Cover for the right flank of an air clamp's body, keeping spatter off the toggle. All positions are (y, z) in mm from the nose face and the rod line.

- Flank: flat, 16 from the midplane; an arm leg sweeps past at 18
- To cover: a window from y 54 to 100, z ±7.6, and a loose plug 11 across at (44, 0)
- Behind y 62 the body steps outward above z 7.55; the cover must stay clear of that step
- At y 100 the cylinder's front cap stands 4 out from the flank; behind y 72 the body's underside is at z −20
- Shaft collar, 22 across, at (39, −20)
- Sensors, 5 across, pass through at (66.6, −3) and (95.2, 4)
- A 2 mm key must reach screws at (63.8, 4) and (68.8, 4)
- M2 threads at (12, −13), (54, −13) and (37, 9.3)
- A switch housing clamps on top with M3 screws at (74.9, −13) and (94.9, −13)
- 1,200 a year

Only 2 mm separates the flank from the passing arm leg. A 1.5 mm sheet with countersunk M2 screws leaves 0.5 mm of air and still has 0.45 mm of straight hole under each countersink. It is laser-cut from stainless 304, which stands spatter without a coating.

The outline runs from y 6 to 99.8 and keeps 0.2 mm from the body's steps. One piece therefore covers the window and also traps the loose plug. A notch of 11.3 mm radius clears the shaft collar by 0.3 mm.

Sensor holes are 6 mm for 5 mm sensors. The rear one would leave a strip only 0.35 mm wide under the top edge, so it is opened to that edge.

Two 3.4 mm holes admit the 2 mm key. The switch housing's screws pass through two more holes and help clamp the sheet.

The model, in OpenSCAD:

```openscad
// Side sheet, drawn flat: its x and y are the body's y and z, and its z runs outward from the flank.

$fn = 96;
eps = 0.01;

SHAFT_Y = 39;
SHAFT_DROP = 20;
CRANK = 20;                                 // between centres
LINK = 20;
OPENING = 60;

function crank_pin_at(angle) = [SHAFT_Y - CRANK * cos(angle), CRANK * sin(angle) - SHAFT_DROP];

function roller_at(angle) =
    let (pin = crank_pin_at(angle))
    pin[0] + sqrt(pow(LINK, 2) - pow(pin[1], 2));

OPEN_Y = roller_at(OPENING);
CLEARANCE_M2 = 2.4;                         // ISO 273, medium
CLEARANCE_M3 = 3.4;
SUNK_HEAD_D = 4.5;                          // ISO 10642 M2
HEAD_L = 100;
SHOULDER_Y = 62;
BELLY = -20;
SHEET_T = 1.5;                              // thickness
LEDGE_Z = 12.5;                             // ahead of y 62 the top edge lies 0.2 below LEDGE_Z
ROLLER_D = 15;
TRACK_Z = ROLLER_D / 2 + 0.05;
RIB_Z = TRACK_Z;                            // behind y 62 the body steps outward above this
COLLAR_D = 22;
CLOSED_SENSOR = [66.6, -3];                 // [y, z] of the head, on two levels
OPEN_SENSOR = [95.2, 4];
SENSORS = [CLOSED_SENSOR, OPEN_SENSOR];
FLAG_SCREW_Z = OPEN_SENSOR[1];
FLAG_SCREWS = [for (y = [15, 20]) [y, FLAG_SCREW_Z]];
SWITCH_GAP = 0.2;
SHEET_Y = 6;
SHEET_END = HEAD_L - SWITCH_GAP;
SHEET_TOP = LEDGE_Z - SWITCH_GAP;
SHEET_LOW = BELLY;
EAR_Y = 70;
SOCKET_Y = (EAR_Y + SHEET_END) / 2;
SWITCH_SCREWS = [[SOCKET_Y - 10, -13], [SOCKET_Y + 10, -13]];   // M3
SHEET_SCREWS = [[12, -13], [54, -13], [37, 9.3]];               // M2
SHEET_SLANT = [5, 7];
SHEET_NOTCH_R = COLLAR_D / 2 + 0.3;
SENSOR_HOLE_D = 6;
// under the housing, over the two screws as they stand with the clamp open
KEY_HOLES = [for (s = FLAG_SCREWS) [OPEN_Y + s[0], s[1]]];
KEY_HOLE_D = 3.4;

// [x, y, corner radius], counter-clockwise
SHEET = [
    [SHEET_Y, SHEET_TOP, 1],
    [SHEET_Y, SHEET_LOW + SHEET_SLANT[1], 2],
    [SHEET_Y + SHEET_SLANT[0], SHEET_LOW, 2],
    [SHEET_END, SHEET_LOW, 1],
    [SHEET_END, RIB_Z - SWITCH_GAP, 1],
    [SHOULDER_Y - SWITCH_GAP, RIB_Z - SWITCH_GAP, 0],
    [SHOULDER_Y - SWITCH_GAP, SHEET_TOP, 1]
];

function unit(v) = v / norm(v);

// The points of an outer corner p between a and b, rounded by r.
function corner_points(a, p, b, r) =
    r == 0 ? [p] :
    let (
        u = unit(a - p),
        v = unit(b - p),
        angle = acos(u * v),
        centre = p + unit(u + v) * r / sin(angle / 2),
        start = atan2(-u[1], -u[0]) - 90,
        turn = 180 - angle,
        steps = ceil($fn * turn / 360)
    )
    [for (i = [0 : steps])
        let (t = start + turn * i / steps)
        centre + r * [cos(t), sin(t)]];

// A polygon through the corners, each rounded by its own radius.
module outline(corners) {
    n = len(corners);
    xy = [for (c = corners) [c[0], c[1]]];
    polygon([
        for (i = [0 : n - 1])
            each corner_points(xy[(i + n - 1) % n], xy[i], xy[(i + 1) % n], corners[i][2])
    ]);
}

module holes(places, d) {
    for (p = places)
        translate(p) circle(d = d);
}

module countersunk_hole(d, head_d) {
    translate([0, 0, -eps])
        cylinder(d = d, h = SHEET_T + 2 * eps);
    // 90 degree countersink
    depth = (head_d - d) / 2;
    translate([0, 0, SHEET_T - depth])
        cylinder(r1 = d / 2, r2 = head_d / 2 + eps, h = depth + eps);
}

difference() {
    linear_extrude(SHEET_T)
        difference() {
            outline(SHEET);
            translate([SHAFT_Y, -SHAFT_DROP]) circle(SHEET_NOTCH_R);
            holes(SENSORS, SENSOR_HOLE_D);
            // this hole is open to the top edge
            translate(OPEN_SENSOR - [SENSOR_HOLE_D / 2, 0])
                square(SENSOR_HOLE_D);
            holes(KEY_HOLES, KEY_HOLE_D);
            holes(SWITCH_SCREWS, CLEARANCE_M3);
        }
    for (p = SHEET_SCREWS)
        translate([p[0], p[1], 0])
            countersunk_hole(CLEARANCE_M2, SUNK_HEAD_D);
}
```
